Fitters reach the hose unions inside a robotic arm's elbow through a round opening, and this hatch covers it. The opening is 380 mm across in a flat ledge, which is the datum. The ledge has eight M6 threads on a 420 mm circle and lies at the bottom of a 460 mm recess, 70 mm below the outer rim. The hatch must stay below that rim. It carries no load except its own weight and an occasional hand, and it comes off for service in a heated hall. One is made a year.

A flat sheet over a 380 mm opening would drum and give under a hand. I raise the middle into a shallow crown, 34 mm high in all, which stiffens it and still stays 36 mm below the rim. The crown's top is itself flat, about 314 mm across, but its side holds it firmly all round: 100 N from a hand bends it in by about 1 mm, at some 26 MPa, and it springs back.

For one piece a year, spinning over a simple former suits this round shape; a press tool wouldn't pay. 3003-H14 in 2 mm spins well. The crown's side leans in by 12 mm over its height and both bends have an 8 mm inside radius, so the sheet flows without a sharp corner.

The flange is 450 mm across, which leaves 5 mm all round in the recess and a 35 mm wide seat on the ledge. Eight 6.6 mm holes on the 420 mm circle take the screws.

The part in build123d (millimetres):

```python
"""Elbow hatch. z = 0 is the ledge that its flange lies on; the crown rises out of the elbow toward -z."""

from math import cos, radians, sin
from types import SimpleNamespace as Sizes
from build123d import *

CLEAR = {3: 3.4, 5: 5.5, 6: 6.6, 8: 9, 10: 11, 12: 13.5, 16: 17.5, 20: 22, 24: 26, 36: 39}  # ISO 273
FORE_HEAD = Sizes(d=600, long=555, r=22, blend=38, recess=460, sunk=70, hatch=380, screws=8, pcd=420, screw=6, beads=(245, 335), bead=2,
                  wall=20, pockets=Sizes(n=20, d=42, pcd=524), room=536, room_x=-14)  # the casting that the hatch closes; only screws, pcd and screw are used here
HATCH = Sizes(d=450, crown=350, high=34, t=2, r=8)


def polar(r, angle):
    return r * cos(radians(angle)), r * sin(radians(angle))


def circle_of(pcd, n, start=0.0, centre=(0, 0)):
    return [(centre[0] + x, centre[1] + y) for x, y in (polar(pcd / 2, start + 360 * k / n) for k in range(n))]


def rounds_at(points, d, z0, z1, mode=Mode.ADD, at=Location()):
    with Locations(*[at * Pos(x, y, (z0 + z1) / 2) for x, y in points]):
        Cylinder(d / 2, abs(z1 - z0), mode=mode)


def holes(points, d, z0, z1, at=Location()):
    rounds_at(points, d, z0, z1, Mode.SUBTRACT, at)


def sheet_section(middle, t, plane, radii=None):
    """The section of a sheet whose middle runs through these corners; inside radii are t unless given."""
    points = [Vector(*p) for p in middle]
    ways = [(b - a).normalized() for a, b in zip(points, points[1:])]
    lefts = [Vector(-w.Y, w.X) for w in ways]
    mitres = [lefts[0], *[(a + b) / (1 + a.dot(b)) for a, b in zip(lefts, lefts[1:])], lefts[-1]]
    sides = {s: [p + m * (s * t / 2) for p, m in zip(points, mitres)] for s in (1, -1)}
    with BuildSketch(plane) as section:
        Polygon(*sides[-1], *sides[1][::-1], align=None)
        for k, r in enumerate(radii or [t] * (len(points) - 2), 1):
            inside = 1 if ways[k - 1].cross(ways[k]).Z > 0 else -1
            for s in (inside, -inside):
                fillet(section.vertices().sort_by_distance(sides[s][k])[0], r + t * (s != inside))
    return section.sketch


HATCH_LINE = [(0, HATCH.t / 2 - HATCH.high), (HATCH.crown / 2 - 12, HATCH.t / 2 - HATCH.high), (HATCH.crown / 2, -HATCH.t / 2), (HATCH.d / 2, -HATCH.t / 2)]

with BuildPart() as hatch:
    revolve(sheet_section(HATCH_LINE, HATCH.t, Plane.XZ, (HATCH.r, HATCH.r)), Axis.Z)
    holes(circle_of(FORE_HEAD.pcd, FORE_HEAD.screws), CLEAR[FORE_HEAD.screw], -HATCH.t, 0)

result = hatch.part
```
